Each of a claw's two fingers is a pair of equal plates with the moving parts between them. This is the plate; 480 are needed a year.

Positions in mm from the finger's pivot, x outwards, z up:

- Pivot (0, 0): 5 mm pin in a flanged plain bush, 6 mm outside.
- Crank pin (−43, −5) and tip pin (26, −130): 5.98 mm across, held by M4 screws from outside.
- Spacer (7, −39): 7 mm across, with M4 screws.

The plate's inner face is 6.6 mm from the claw's middle plane, and a fixed plate stands 12.2 mm from it. The bush's 0.5 mm flange goes in the gap between.

The finger swings 18° in and 28° out. Its tip presses inwards with up to 132 N for the pair. With the claw pointing forwards, half of a 10 kg item, 49 N, pulls the pair sideways, 150 mm below the pivot. Used outdoors and handled with gloves.

Sideways load decides this plate, not grip. Just above the spacer, a window leaves two strips, together about 11 mm wide. There 49 N × 123 mm is shared by two plates: 3 N·m each. With 5 mm of thickness, that makes about 65 MPa, even if the plates don't help each other. 7075-T6 has ample reserve for knocks.

Five millimetres also fills the space: 6.6 + 5 leaves 0.6 mm to the fixed plate, enough for the bush's flange.

The outline is a bent lever. A short arm runs to the crank pin, and a long leg narrows to about 10 mm halfway down, where the sideways bending is a third less than at the window, then widens to the eye round the tip pin. The three-cornered window between pivot, crank and spacer takes out weight. Round eyes surround the pins.

It is milled from plate, with the three pin and bush holes reamed to 6 mm. The rims are rounded to 1 mm, so that they don't cut gloves, and the plate is anodised.

The part in CadQuery (millimetres):

```python
"""Finger plate, drawn flat: the pivot is the origin, x points outwards, y is the brief's z, and the thickness runs along z.

The points below are measured from the claw's centre line, 65 mm inwards of the pivot.
"""

import math
import cadquery as cq

CLEAR = {2.5: 2.9, 3: 3.4, 4: 4.5, 5: 5.5, 8: 9}  # ISO 273 medium
EDGE_R = 1  # rounded edges of the claw's plates
PIVOT = (65, 0)
CRANK = (22, -5)
TIP = (91, -130)
SPACER_AT = (72, -39)
FINGER_T = 5
PIN_D = 5
FINGER_PIN_D = 6
BUSH_WALL = 0.5
FINGER_EDGE = [("eye", *TIP, 7), (99.5, -98, 125), (80.5, -38, 150), ("eye", 67, -3, 10.5), (48, 0, 40), ("eye", *CRANK, 6.5), (41, -13, 35), (66, -39, 90), (86.5, -83, 100)]
FINGER_WINDOW = [(73, -7.5, 3.5), (46.5, -10, 3.5), (77, -40.5, 5)]
Z = cq.Vector(0, 0, 1)
ORIGIN = (-PIVOT[0], -PIVOT[1], 0)  # the claw's centre line


def outline(nodes):
    """A closed wire, drawn anticlockwise through corners (x, y, blend radius) and round eyes ("eye", x, y, radius)."""
    spots = [(cq.Vector(n[-3], n[-2]), n[-1] if n[0] == "eye" else 0) for n in nodes]
    runs = []
    for (a, ra), (b, rb) in zip(spots, spots[1:] + spots[:1]):
        along = (b - a).normalized()
        lean = (rb - ra) / (b - a).Length
        way = along * math.sqrt(1 - lean**2) + along.cross(Z) * lean
        runs.append((way, a + way.cross(Z) * ra, b + way.cross(Z) * rb))
    bends = []
    for node, (way_in, _, arrive), (way_out, leave, _) in zip(nodes, runs[-1:] + runs, runs):
        back = 0 if node[0] == "eye" else node[-1] * math.tan(way_in.getAngle(way_out) / 2)
        bends.append((arrive - way_in * back, leave + way_out * back))
    first = bends[0][1]
    wire = cq.Workplane("XY", origin=ORIGIN).moveTo(first.x, first.y)
    for start, end in bends[1:] + bends[:1]:
        wire = wire.lineTo(start.x, start.y).tangentArcPoint((end.x, end.y), relative=False)
    return wire.close()


plate = (
    outline(FINGER_EDGE)
    .extrude(FINGER_T)
    .cut(outline(FINGER_WINDOW).extrude(FINGER_T))
    .faces("|Z")
    .edges()
    .fillet(EDGE_R)
)

# pin holes, with a lead at both ends
plate = (
    plate.faces(">Z")
    .workplane(origin=ORIGIN)
    .pushPoints([PIVOT])
    .hole(PIN_D + 2 * BUSH_WALL)
    .pushPoints([CRANK, TIP])
    .hole(FINGER_PIN_D)
    .faces("|Z")
    .edges()
    .filter(lambda e: e.IsClosed())
    .chamfer(0.3)
)

# spacer screw
plate = (
    plate.faces(">Z")
    .workplane(origin=ORIGIN)
    .pushPoints([SPACER_AT])
    .hole(CLEAR[4])
)

result = plate
```
